Background: a liquid filler's nozzle hangs from a horizontal arm, which slides up and down an upright bar. That bar is the part wanted here, 300 a year.

Heights are above the bench:
- Clamp on the machine's side: 15 mm bore from 115 to 173 mm, with rubber rings inside. The user frees it to turn the bar.
- Arm: 24 mm thick, with a 15 mm bore and similar rings. Its centre must reach any height from 190 to 370 mm with the bar filling both bores.
- The arm is locked by an M5 thumb screw pointing at the bar's axis. With that screw slightly eased for a height change, the arm must not swing round.
- A knock of 15 N acts 158 mm from the bar's axis.
- Wet hands, oil and detergent.

From the foot of the clamp at 115 mm to the top of the arm at its highest, 382 mm, is 267 mm. The bar is 280 mm long.

It is 304 bright bar, ground centreless to 14.96 mm, which leaves 0.04 mm in the 15 mm bores: enough to slide, with little wobble. Stainless needs no coating that the clamp could scrape off.

A flat runs the full length, 6.5 mm from the axis. The thumb screw bears on it, so a slightly eased screw still keeps the arm from swinging round, and the screw's marks stay below the round surface that slides in the bores.

A sideways knock with the arm at 370 mm bends the bar by 15 × (370 − 173) = 2955 N mm. With the flat, the section modulus is about 300 mm³, so the bending stress is only 10 MPa. Both ends have 1 mm chamfers to pass the rubber rings without cutting them.

CAD program (CadQuery, mm):

```python
"""Post. z is measured up from its lower end, not from the bench."""

import cadquery as cq

POST_BORE = 15
POST_L = 280
POST_EDGE = 1
POST_FLAT = 6.5  # from the axis; the arm's screw bears on it, so that the arm swings only with the post
PLAY = 0.04


def rod(d, length, edge):
    return cq.Workplane("XY").circle(d / 2).extrude(length).faces("<Z or >Z").edges().chamfer(edge)


flat = cq.Workplane("YZ", origin=(-POST_FLAT, 0, 0)).rect(2 * POST_BORE, 3 * POST_L).extrude(-POST_BORE)

result = rod(POST_BORE - PLAY, POST_L, POST_EDGE).cut(flat)
```
